- Carries the lift of a plate washer's needle head.
- Datum: chassis top under the lead screw's axis; x right, y rearward, z up, in mm.
- Chassis: 3.4 holes at x -6.5 and 24.5, y -14 and 34.
- Upright rail on a left-looking face at x 38: M3 screws at y -2, z 34.5, 59.5, 84.5.
- Motor, 42.3 square, stands on z 109, screw downward: 22 boss, M3 threads on a 31 square.
- Carriage stops: M5 screws at y 8.5, z 21.05 and 97.95.
- Light barrier, 12 high, hung over a flag that rises to z 99: M3 screws at x 13.5 and 32.5, y 31.
- Loads: 30 N sideways at y -240, z 80; 109 N down the lead screw when the motor stalls at the upper stop.
- Keep within y -34 to 48 and left of x 56.
- Buffer may leak nearby.
- 1,500 a year.

Rail, motor and barrier need three faces in fixed relation, so one channel provides them all. It opens to the left, where the rail is screwed on.

- **Process:** laser-cut and bent DC01 needs no special tool at 1,500 a year. Zinc plating protects it from leaked buffer.
- **3 mm sheet:** it gives M3 screws six turns of thread. At a stall, the section through the upper stop's hole sees 109 x 39.5 / (59 x 3² / 6) = 49 MPa. A knock on the head twists the web: 30 x 250 / (59 x 3² / 3) = 42 MPa of shear at the lower stop's hole.
- **Threads:** cut after bending. The barrier's right hole ends only 1 mm from the bend and the upper stop's hole 2.5 mm, so these two are also drilled after it.
- **Flanges:** 64 mm deep, they take the motor and the barrier behind the screw. They end 22.5 mm past the screw's axis, just beyond the motor.
- **Driver holes:** four 6.5 mm holes in the lower flange let a driver reach the motor's screws from below.

The model, in build123d:

```python
"""Tower. The brief's datum lies at x -36.5, y 268, z 13 here; the axes point the same ways."""

from build123d import *

FOOT_H = 10
NEST = (79, 86, 43)
SHEET = 3
FLOOR = FOOT_H + SHEET
RAIL_H = 13
RAIL_PITCH = 25
CARRIAGE_L = 45.4
NEMA_HOLES = [(x, y) for x in (-15.5, 15.5) for y in (-15.5, 15.5)]  # NEMA 17
STOP_R, STOP_OFF, SENSOR_HOLES = 4.25, 10.5, (-9.5, 9.5)
HEAD = (-27.5, NEST[1], 59)
HEAD_W = 24
LIFT = (-1, 22)
LIFT_Y = 266
LIFT_Z = 62
RACK_X = HEAD[0] + HEAD_W / 2
RACK_T = 4
TOWER_X, TOWER_Y, TOWER_TOP, TOWER_L = RACK_X + RACK_T + RAIL_H, (246, 310), 122, 62
SPINDLE = (-36.5, 268)
LIFT_FLAG_Y = 299
LIFT_RAIL_Z = LIFT_Z + sum(LIFT) / 2
LIFT_STOPS = [(LIFT_Y + STOP_OFF, LIFT_Z + s + k * (CARRIAGE_L / 2 + STOP_R)) for s, k in zip(LIFT, (-1, 1))]
TOWER_FEET = [(x, y) for x in (-43, -12) for y in (254, 302)]
UP = (0, 0, 1)
DOWN = (0, 0, -1)
RIGHT = (1, 0, 0)


def row(count, pitch, middle=0):
    return [middle + (k - (count - 1) / 2) * pitch for k in range(count)]


def moved(points, by):
    return [(x + by[0], y + by[1]) for x, y in points]


def bore(point, way, d, depth):
    return Solid.make_cylinder(d / 2, depth, Plane(point, z_dir=way))


def strip(points, t, r):
    """The section of sheet t thick, bent to inner radius r along a middle line."""
    with BuildLine(mode=Mode.PRIVATE) as middle:
        FilletPolyline(*points, radius=r + t / 2)
    left, right = (Face(middle.wire().offset_2d(t / 2, side=side)) for side in (Side.LEFT, Side.RIGHT))
    return left + right


def through_sheet(holes, t=SHEET):
    return [bore(point, way, d, t) for point, way, d in holes]


def tower_taps():
    return ([((TOWER_X, LIFT_Y, z), RIGHT, 3) for z in row(3, RAIL_PITCH, LIFT_RAIL_Z)] + [((TOWER_X, *p), RIGHT, 5) for p in LIFT_STOPS]
            + [((*p, FLOOR), UP, 3) for p in TOWER_FEET] + [((RACK_X + RACK_T / 2 + x, LIFT_FLAG_Y, TOWER_TOP), DOWN, 3) for x in SENSOR_HOLES])


t, x = SHEET, TOWER_X + SHEET / 2
with BuildPart() as tower:
    with BuildSketch(Plane.XZ.offset(-TOWER_Y[1])):
        add(strip([(x - TOWER_L, FLOOR + t / 2), (x, FLOOR + t / 2), (x, TOWER_TOP - t / 2), (x - TOWER_L, TOWER_TOP - t / 2)], t, t))
    extrude(amount=TOWER_Y[1] - TOWER_Y[0])
    add([bore((*p, TOWER_TOP), DOWN, 3.4, t) for p in moved(NEMA_HOLES, SPINDLE)], mode=Mode.SUBTRACT)
    add([bore((*p, FLOOR), UP, 6.5, t) for p in moved(NEMA_HOLES, SPINDLE)], mode=Mode.SUBTRACT)  # for the driver
    add([bore((*SPINDLE, TOWER_TOP), DOWN, 22.3, t), *through_sheet(tower_taps())], mode=Mode.SUBTRACT)

result = tower.part
```
